Cover the robot's right shoulder joint. Datum: where the upright 25 mm square arm tube crosses the shoulder bar's axis, 214 mm from the body's middle.

Inside are the tube, which ends 35 mm up; a plate 40 mm wide fore and aft on its inner side, from 35 below to 35 above; bolt heads reaching 22 mm outward; and plugs and cables reaching 37 mm forward and 31 mm outward. One cable, 4 mm thick, runs from the plugs past the plate's front edge into the torso. The plugs must be reachable once the cap is off, with the arm in place.

The arm's cover ends below in a flat, 42 mm down and 40.5 mm in radius, with its edge rounded by 6 mm. Beside the cap is the torso. At heights -67, -22, 18, 50 and 73 its half widths are 171, 170, 167, 156 and 125 mm, its depths in front 143, 135, 122, 108 and 93, and behind 118, 117, 112, 104 and 92, with full oval sections. Cap and torso must not rub.

No load but a passing elbow. 120 a year.

The cap is a ball of 56 mm radius, centred 4 mm below the datum, with a 3 mm wall. Cut off 42 mm down, the ball is 41 mm in radius there, so it carries on the line of the arm's cover, though the cover's rounded edge leaves a groove about 6 mm high and deep between them. Bolt heads, plugs and cables all fit inside.

Toward the body the ball runs on as a sleeve and is trimmed to the torso's own curve, 3 mm away from it. That trimmed edge differs at every point, which suits sintering in PA12, then filling and painting.

It must come off with the arm in place, so it lifts straight up. Its floor has a 56 mm hole for the tube and cables, and a 52 mm wide slot from there to the inner side passes the 40 mm plate. The cables bulge wider than that and must be pressed in by hand as the cap passes, which is to be tested. The slot leaves 6 mm on each side of the plate, for the 4 mm cable that runs past it; a 44 mm slot would leave only 2 mm, too little.

One M4 screw from behind, at bar height, goes into the arm tube through a boss that stops 0.1 mm short of it. The head is sunk out of sight of the guests.

CAD program (CadQuery, mm):

```python
"""Right shoulder cap, in its place on the robot: z = 0 is the floor, x = y = 0 the body's middle, and the front faces -y. The brief's datum lies at (-214, 0, 1022)."""

import math
import cadquery as cq

CLEAR = {3: 3.4, 4: 4.5, 5: 5.5, 6: 6.6, 8: 9}
COVER_HEAD = 8.4
COVER_WALL = 3
SEAM_Z = 432
HIP_FRONT_R, HIP_BACK_R, HIP_BLEND = 205.5, 192.5, (48, 90)  # the torso's lowest section, wider in front than behind
TORSO_ROWS = [  # height, half width, depth in front, depth behind, fullness in front, fullness behind
    (466, HIP_BACK_R, 195, HIP_BACK_R, 2, 2), (505, 185, 184, 183, 2, 2), (550, 173, 171, 167, 2, 2), (595, 163, 158, 152, 2.05, 2.05),
    (640, 156, 146, 139, 2.1, 2.1), (685, 152, 136, 128, 2.15, 2.15), (730, 151, 128, 120, 2.2, 2.2), (775, 152, 125, 116, 2.25, 2.3),
    (820, 157, 129, 114, 2.3, 2.4), (865, 165, 138, 115, 2.4, 2.5), (910, 170, 144, 117, 2.5, 2.6), (955, 171, 143, 118, 2.55, 2.6),
    (1000, 170, 135, 117, 2.55, 2.6), (1040, 167, 122, 112, 2.5, 2.5), (1072, 156, 108, 104, 2.35, 2.35), (1095, 125, 93, 92, 2.15, 2.15),
    (1112, 72, 72, 72, 2, 2), (1118, 36, 50, 50, 2, 2)]
ARM = 25
BAR_Z = 1022
END_PLATE = (40, 70)
ARM_X = 214
SHOULDER_Z = 1018
CAP_R = 56
CAP_Z = 980
CAP_HOLE = 56
CAP_GAP = 3
SHELL_SEAT = 6


def polar(radius, degrees):
    return radius * math.cos(math.radians(degrees)), radius * math.sin(math.radians(degrees))


def oval(half, front, back, n_front=2, n_back=2, count=32):
    """Points round a section: n = 2 is an ellipse, more is fuller."""
    points = []
    for k in range(count):
        c, s = polar(1, 45 + 360 * k / count)
        deep, n = (back, n_back) if s > 0 else (front, n_front)
        reach = (abs(c) ** n + abs(s) ** n) ** (-1 / n)
        points.append((half * reach * c, deep * reach * s))
    return points


def hoop(points):
    edge = cq.Edge.makeSpline([cq.Vector(*p) for p in points], periodic=True, parameters=list(range(len(points) + 1)))
    return cq.Wire.assembleEdges([edge])


def hip_ring():
    points = []
    for x, y in oval(1, 1, 1):
        blend = min(max((math.degrees(math.acos(-y)) - HIP_BLEND[0]) / (HIP_BLEND[1] - HIP_BLEND[0]), 0), 1)
        radius = HIP_FRONT_R + (HIP_BACK_R - HIP_FRONT_R) * blend * blend * (3 - 2 * blend)
        points.append((radius * x, radius * y, SEAM_Z))
    return points


def torso_skin():
    return cq.Solid.makeLoft([hoop(hip_ring()), *(hoop([(x, y, z) for x, y in oval(*row)]) for z, *row in TORSO_ROWS)])


def torso_layer(depth, rings=36, count=32):
    """The body that lies depth inside the torso's skin, or outside it if depth is negative."""
    face, loops = max(torso_skin().Faces(), key=lambda f: f.Area()), []
    u0, u1, v0, v1 = face._uvBounds()
    for i in range(rings + 1):
        points = []
        for k in range(count):
            normal, point = face.normalAt(u0 + (u1 - u0) * k / count, v0 + (v1 - v0) * i / rings)
            points.append(point - normal * depth)
        level = sum(p.z for p in points) / count
        loops.append(hoop([(p.x, p.y, level if i in (0, rings) else p.z) for p in points]))
    return cq.Solid.makeLoft(loops)


def make_left_shoulder_cap():
    middle, seat_y = (ARM_X, 0, SHOULDER_Z), ARM / 2 + SHELL_SEAT

    def ball(radius, floor):
        above = cq.Workplane(origin=(ARM_X, 0, floor)).box(400, 400, 200, centered=(True, True, False))
        return (
            cq.Workplane("XZ", origin=middle)
            .moveTo(radius, 0)
            .threePointArc(polar(radius, -45), (0, -radius))
            .lineTo(-85, -radius - 2)
            .lineTo(-85, 0)
            .close()
            .revolve(360, (0, 0, 0), (1, 0, 0))
            .intersect(above)
        )

    def rod(radius, y, length):
        """A cylinder on the screw's axis, from y towards the back."""
        return cq.Workplane("XZ", origin=(ARM_X, y, BAR_Z)).circle(radius).extrude(-length)

    opening = cq.Workplane(origin=(ARM_X, 0, CAP_Z - 1))
    room = (
        ball(CAP_R - COVER_WALL, CAP_Z + COVER_WALL)
        .cut(rod(7, seat_y + 0.1 - SHELL_SEAT, CAP_R))
        .union(opening.circle(CAP_HOLE / 2).extrude(9))
        .union(opening.center(-45, 0).rect(90, END_PLATE[0] + 12).extrude(9))  # 6 on each side of the plate, for the 4 mm cable
    )
    return (
        ball(CAP_R, CAP_Z)
        .cut(room)
        .cut(cq.Workplane(obj=torso_layer(-CAP_GAP)))
        .cut(rod(CLEAR[4] / 2, seat_y - 10, 20))
        .cut(rod(COVER_HEAD / 2, seat_y, CAP_R))
    )


result = make_left_shoulder_cap().mirror("YZ")
```
